In a robot's arm, a solid carriage slides under a rail and carries a long cutting wand. This part joins the carriage to the rail's runner block. The datum is the middle of the carriage's top face, with x along the rail.

1. The runner's face lies 5 mm above the carriage. It has M3 threads, 4 mm deep, at (±12.5, ±12.5).
2. The runner is 32 mm wide.
3. The carriage has M4 threads, 9 mm deep, at (±15, ±24). No screw can come up through it.
4. The carriage is 50 mm long and meets rubber stops at both ends, so nothing may overhang there.
5. A moving cable chain runs 38 mm to one side of the middle.
6. The wand pushes or pulls on the runner with up to 140 N.

Make 50 a year, for damp air.

The runner's threads face down, and the carriage below is closed to a screwdriver. So the joint is made in two steps: this plate is first screwed to the runner from below, then to the carriage from above.

That decides the holes. The four M3 holes are countersunk from below, with their heads 0.2 mm under the face, so that the plate lies flat on the carriage. The four M4 holes stand outside the runner, whose side passes their heads by 4.5 mm, and a key reaches them from above.

The gap sets the thickness at 5 mm. The plate is 50 mm long, flush with the carriage, and 62 mm wide, which leaves 7 mm to the cable chain.

With 140 N over four M3 screws, each takes 35 N, so strength doesn't matter. It is laser-cut from 6061-T6, which stands damp air bare, and countersunk in a jig.

CAD program (CadQuery, mm):

```python
"""Saddle."""

import cadquery as cq


def four(x, y, centre=(0, 0)):
    return [(centre[0] + a * x, centre[1] + b * y) for a in (-1, 1) for b in (-1, 1)]


CLEAR = {2: 2.2, 2.5: 2.7, 3: 3.4, 4: 4.5, 5: 5.5, 6: 6.6, 8: 9, 10: 11}
CARRIAGE_L = 50
REACH_BLOCK = (32, 58.8, 16, 4, 25, 25, 3, 4)
SADDLE_T, SADDLE_SCREWS = 5, (15, 24)


def sunk_hole(points, d, under=0):
    """For a countersunk screw of ISO 10642, its head that far under the face."""
    head = 2.24 * d + 2 * under
    return points.cskHole(CLEAR[d], head, 90)


def make_saddle():
    saddle = (
        cq.Workplane("XY")
        .box(CARRIAGE_L, 2 * SADDLE_SCREWS[1] + 14, SADDLE_T, centered=(True, True, False))
        .edges("|Z")
        .fillet(4)
        .faces(">Z")
        .workplane(origin=(0, 0, 0))
        .pushPoints(four(*SADDLE_SCREWS))
        .hole(CLEAR[4])
    )
    block_screws = (
        saddle.faces("<Z")
        .workplane(origin=(0, 0, 0))
        .pushPoints(four(REACH_BLOCK[4] / 2, REACH_BLOCK[5] / 2))
    )
    return sunk_hole(block_screws, 3, 0.2)


result = make_saddle()
```
